A low wall on a robot's top frame keeps rain away from a steering belt and gives the lid's seal something to press on. Coordinates start at the robot's centre, on the frame's 12 mm plate.

- The large pulley, 33.5 mm in radius over its flange, turns at (−175, 210). The belt's back runs round it at 33.2 mm radius, and at 17.2 mm round a small pulley at (−59, 116). Both must stay inside the wall.
- The wall starts at a housing sheet that ends at x −127.3, y 81.5 to 83. It meets the next wall at x 0, y 255.5.
- The lid's underside is 20 mm above the plate. It carries a foam strip 5 mm wide and 4 mm thick, to be squeezed by 1 to 1.5 mm.
- 200 a year, outdoors.

A strip of 1.5 mm 5052-H32 follows the belt in one piece, so there is no joint at the pulley. It is laser cut, folded, rolled round the large bend and powder coated.

Height comes from the seal: 17.3 mm leaves 2.7 mm under the lid and squeezes the foam by 1.3.

The large bend is centred on the pulley with an inner radius of 36 mm, which clears the flange by 2.6 mm. From there the wall runs parallel to the belt's outer span, 2.9 mm from its back.

Four feet, 14 mm wide, are bent out of the lower edge for M3 screws into the plate. Three turn inward. The one beside the large pulley turns outward, since the belt leaves no room inside. Slots 1.5 mm wide beside each foot let it bend without pulling the wall. They also leave eight openings 4.5 mm high at the plate, and the wall's ends stand 0.85 mm from the housing sheet and 0.3 mm from the next wall, so the bare part lets rain in. A bead of polyurethane sealant fills these slots and gaps, and runs along the lower edge, as the wall is screwed down. It is laid from outside, so that none squeezes out toward the large pulley's flange. The bead belongs to assembly, so the model below leaves it out.

The part in build123d (millimetres):

```python
"""Mirrored coaming."""

import math
from build123d import *

HEIGHT = 318
WHEELBASE = 420
TRACK = 450
SCRUB = 50                                    # steering axis inboard of the tyre's middle
KING_X, KING_Y = TRACK / 2 - SCRUB, WHEELBASE / 2
CLEAR = {3: 3.4, 4: 4.5, 5: 5.5, 6: 6.6}
DECK_T = 2
DECK_UNDER = HEIGHT - DECK_T
REST_H = 20
STRIP_T = 4
STRIP_SQUEEZE = 1.3
WALL = 1.5
WALL_R = 1.5
FLOOR_GAP = 0.3
BAY_Y = 83
BAY_TOP = DECK_UNDER - STRIP_T + STRIP_SQUEEZE
FRAME_TOP = DECK_UNDER - REST_H
COAMING_X, COAMING_Y, COAMING_R = 125.7, 255.5, 36.8       # the wall round the belts on which the deck seals
COAMING_IN, COAMING_OUT = 33, 155             # its directions before and after the bend round a kingpin
FOOT_W, FOOT_OUT, FOOT_SCREW, FOOT_RELIEF = 14, 12, 8, (1.5, 4.5)
STANDING, HANGING = (Align.CENTER, Align.CENTER, Align.MIN), (Align.CENTER, Align.CENTER, Align.MAX)


def polar(r, angle, x=0, y=0):
    return x + r * math.cos(math.radians(angle)), y + r * math.sin(math.radians(angle))


def outline(corners, plane=Plane.XY):
    """A sketch through corners (x, y), or (x, y, radius) where they are rounded."""
    ring = [c[:2] for c in corners]
    if sum(a[0] * b[1] - a[1] * b[0] for a, b in zip(ring, ring[1:] + ring[:1])) < 0:
        ring.reverse()
    with BuildSketch(plane) as sketch:
        Polygon(*ring, align=None)
        for x, y, *radius in corners:
            if radius and radius[0]:
                fillet(sketch.vertices().sort_by_distance((x, y, 0))[0], radius[0])
    return sketch.sketch


def band(points, width, radius=0):
    """The corners of a band along points (x, y), or (x, y, radius of its middle); with an inner bend radius, the section of a bent sheet."""
    ways = [(Vector(b[:2]) - Vector(a[:2])).normalized() for a, b in zip(points, points[1:])]
    left, right = [], []
    for (x, y, *middle), a, b in zip(points, ways[:1] + ways, ways + ways[-1:]):
        shift = Vector(-a.Y - b.Y, a.X + b.X) * (width / 2 / (1 + a.dot(b)))
        inner = middle[0] - width / 2 if middle else radius
        turn = a.cross(b).Z if inner else 0
        radii = (inner, inner + width) if turn > 0 else (inner + width, inner) if turn < 0 else (0, 0)
        left.append((x + shift.X, y + shift.Y, radii[0]))
        right.append((x - shift.X, y - shift.Y, radii[1]))
    return right + left[::-1]


def bore(places, d, depth, lead=0):
    """Flat-bottomed holes that go in against the z of a place, or of several, with a lead-in at the mouth."""
    with Locations(places):
        Cylinder(d / 2, depth, align=HANGING, mode=Mode.SUBTRACT)
        if lead:
            Cone(d / 2, d / 2 + lead, lead, align=HANGING, mode=Mode.SUBTRACT)


COAMING_TIP = polar(COAMING_R / math.cos(math.radians(COAMING_OUT - COAMING_IN) / 2), (COAMING_IN + COAMING_OUT) / 2 - 90, KING_X, KING_Y)
COAMING_RUN = [(COAMING_X, COAMING_TIP[1] - (COAMING_TIP[0] - COAMING_X) * math.tan(math.radians(COAMING_IN)), WALL_R + WALL / 2), (*COAMING_TIP, COAMING_R),
               (COAMING_TIP[0] + (COAMING_Y - COAMING_TIP[1]) / math.tan(math.radians(COAMING_OUT)), COAMING_Y, WALL_R + WALL / 2)]
COAMING_FEET = [((COAMING_X, 98), 180), (polar(-10, COAMING_IN, *polar(COAMING_R, COAMING_IN - 90, KING_X, KING_Y)), COAMING_IN - 90),
                ((130, COAMING_Y), 270), ((14, COAMING_Y), 270)]       # on the wall, and the way out from it


def make_coaming():
    """A quarter of the wall that stands on the top frame, from a side housing round a kingpin to the middle of the end."""
    relief, high = FOOT_RELIEF
    with BuildPart() as coaming:
        extrude(outline(band([(COAMING_X, BAY_Y - WALL), *COAMING_RUN, (FLOOR_GAP / 2, COAMING_Y)], WALL)), amount=BAY_TOP - FRAME_TOP)
        for root, way in COAMING_FEET:
            place = Location((*root, 0), (0, 0, way))
            with Locations(place):
                Box(2 * WALL, FOOT_W + 2 * relief, high, align=STANDING, mode=Mode.SUBTRACT)       # the slots left beside the foot are filled with sealant at assembly
            foot = band([(FOOT_OUT, WALL / 2), (0, WALL / 2), (0, high)], WALL, WALL_R)
            extrude(outline(foot, Plane(place * Plane.XZ.location)), amount=FOOT_W / 2, both=True)
            bore(place * Pos(FOOT_SCREW, 0, WALL), CLEAR[3], WALL)
    return coaming.part


with BuildPart() as coaming:
    add(make_coaming())
    mirror(about=Plane.YZ, mode=Mode.REPLACE)

result = coaming.part
```
